Six walls close the sides of a drone's flat body and keep its two plates from sliding over each other. The datum is the middle of one plate edge, which is 157 mm long.
- The plates' inner faces are 38 mm apart.
- M3 screws come through both plates from outside, 11.9 mm in from the edge and 68 mm to each side. Nobody can hold a nut inside.
- Nothing may stand out past the edge.
- One rotor's full lift, 80 N, may cross the wall as shear between the plates.
- Used outdoors, in dust and dew.
- 600 a year, as light as possible.

A channel does both jobs: its web carries shear and its lips meet the plates. The shear along each lip is 80 x 152 / 38 = 320 N, or 160 N a screw, so 1 mm sheet is enough. 5052-H32 takes the 1 mm inside bend without cracking.

The wall is laser-cut, and both lips are bent on the brake. It is 152 mm long and 38 mm high outside. The lips are only 6 mm deep along most of their length, which stiffens the edge for little weight. At each end they widen to ears 16 mm wide and 15 mm deep, where the screws are.

Each ear has a 4.25 mm hole for a pressed-in M3 nut, 9.65 mm from the wall's outside. That leaves the nut's 6.3 mm body clear of the bend. The web then stands 2.2 mm inside the plate's edge.

The common M3 clinch nut has a shank of up to 4.22 mm, 0.02 mm too big for a 4.2 mm hole, so the nut holes are cut at 4.25 mm, +0.08 and -0.

The model, in build123d:

```python
"""Side wall. Its outside lies on z = 0, and both lips are folded up.

The origin is 2.2 mm inside the middle of the plates' edge and midway between the plates; z points into the body.
"""

import functools
import math
from build123d import *

BODY_R, FACE_HALF = 240, 48  # twelve sides: a short one at each arm, a long one between
LONG_R = BODY_R * math.cos(math.radians(30)) + FACE_HALF / 2
WALL_T = 1
FRAME_GAP = 38
WALL_L, WALL_R, WALL_BEND = 152, LONG_R - 2.2, 1
WALL_LIP, WALL_EAR = 6, (16, 15)  # each wall is a channel, screwed to both plates through an ear at each end of its lips
RIM_SCREW_R, RIM_SCREW_X = 220, (WALL_L - WALL_EAR[0]) / 2
CLINCH = {3: (6.3, 1.5, 4.25), 4: (7.9, 2, 5.4), 5: (8.7, 2, 6.4)}  # body, height, hole (+0.08, -0)
SIGNS = (1, -1)
WALL_NUT_Z = WALL_R - RIM_SCREW_R


@functools.cache
def wall_lip():
    """A lip of the side wall with its two ears; y is the distance from the wall's outside."""
    with BuildSketch() as lip:
        Rectangle(WALL_L, WALL_LIP, align=(Align.CENTER, Align.MIN))
        with GridLocations(2 * RIM_SCREW_X, 0, 2, 1):
            Rectangle(*WALL_EAR, align=(Align.CENTER, Align.MIN))
        fillet(lip.vertices().filter_by(lambda v: v.Y > WALL_LIP + 1 or 0 < v.Y and abs(v.X) < RIM_SCREW_X), 3)
        with Locations([(s * RIM_SCREW_X, WALL_NUT_Z) for s in SIGNS]):
            Circle(CLINCH[3][2] / 2, mode=Mode.SUBTRACT)
    return lip.sketch


with BuildPart() as wall:
    with BuildSketch(Plane.YZ):
        RectangleRounded(FRAME_GAP, FRAME_GAP, WALL_BEND + WALL_T, align=(Align.CENTER, Align.MIN))
        with Locations((0, WALL_T)):
            RectangleRounded(FRAME_GAP - 2 * WALL_T, FRAME_GAP, WALL_BEND, align=(Align.CENTER, Align.MIN), mode=Mode.SUBTRACT)
    extrude(amount=WALL_L / 2, both=True)
    extrude(Plane.XZ * wall_lip(), FRAME_GAP, both=True, mode=Mode.INTERSECT)

result = wall.part
```
